A motion platform's triangular base stands on a foot at each corner, anchored to the client's floor. Design that foot; 60 are needed a year.

Measure x outward from the platform's centre and y across.

- A solid steel corner block is welded on top. It covers x = 600 to 840 and y = -102 to 102.
- Two base beams, 50 mm high, run from the block's sides and lie at the same level as its underside. Their outer faces are 508 mm from the centre, measured at 60 degrees to either side of x.
- Two hydraulic legs stand on the block. At the relief valve's 210 bar they push together with up to 53 kN and pull with up to 27 kN. Parked, they lean 49 degrees from upright, so one that pushes while the other pulls loads the foot with 27 kN sideways.
- M16 floor anchors hold the foot. They are set and tightened from above with the base in place, so nuts and washers must clear block and beams.
- The base is painted after welding and used indoors.

The foot spreads the push over the floor and brings the anchors out from under the frame. A flat plate does both: 15 mm S235, laser-cut, with its edges broken and the holes drilled afterwards.

Seven 18 mm holes take the M16 anchors. A straight pull of 27 kN is then 3.9 kN on each, and the 27 kN sideways is as much again, across the anchor. One hole lies at x = 865, 25 mm beyond the block's end. The other six stand in two rows of three, 105 mm apart, parallel to the beams and 28 mm outside their faces, so a socket reaches every nut.

The outline follows the holes. Its front edge is 280 mm wide, and two sloping edges run parallel to the beams, about 30 mm outside the rows. The plate reaches from x = 620 to 890 and is 535 mm wide at most, so it also lies under the first stretch of each beam.

The part in FreeCAD (millimetres):

```python
"""Foot plate."""

import math
import FreeCAD as App
import Part
from FreeCAD import Vector

SIDES = (-1, 1)
COS30 = math.cos(math.radians(30))
FOOT_T, FOOT_R, FOOT_HALF, FOOT_SIDE, FOOT_INNER = 15, 890, 140, 255, 620
ANCHOR_D, ANCHOR_EDGE, ANCHOR_PITCH, ANCHOR_SIDE_PITCH = 18, 25, 120, 105  # M16 anchors


def polar(r, angle):
    a = math.radians(angle)
    return Vector(r * math.cos(a), r * math.sin(a), 0)


FOOT_CORNER = Vector(FOOT_R, FOOT_HALF, 0) + polar(FOOT_SIDE, 150)
FOOT_OUTLINE = [(FOOT_R, FOOT_HALF), (FOOT_CORNER.x, FOOT_CORNER.y), (FOOT_INNER, FOOT_CORNER.y - (FOOT_CORNER.x - FOOT_INNER) * 2 * COS30)]
FOOT_OUTLINE += [(x, -y) for x, y in reversed(FOOT_OUTLINE)]
ANCHORS = [(FOOT_R - ANCHOR_EDGE, 0)] + [(FOOT_R - ANCHOR_EDGE - k * ANCHOR_SIDE_PITCH * COS30, s * (ANCHOR_PITCH + k * ANCHOR_SIDE_PITCH / 2)) for s in SIDES for k in range(3)]

outline = Part.makePolygon([Vector(x, y, 0) for x, y in FOOT_OUTLINE + FOOT_OUTLINE[:1]])
foot = Part.Face(outline).extrude(Vector(0, 0, FOOT_T))
foot = foot.cut([Part.makeCylinder(ANCHOR_D / 2, FOOT_T + 2, Vector(x, y, -1)) for x, y in ANCHORS])

result = foot
Part.show(result)
```
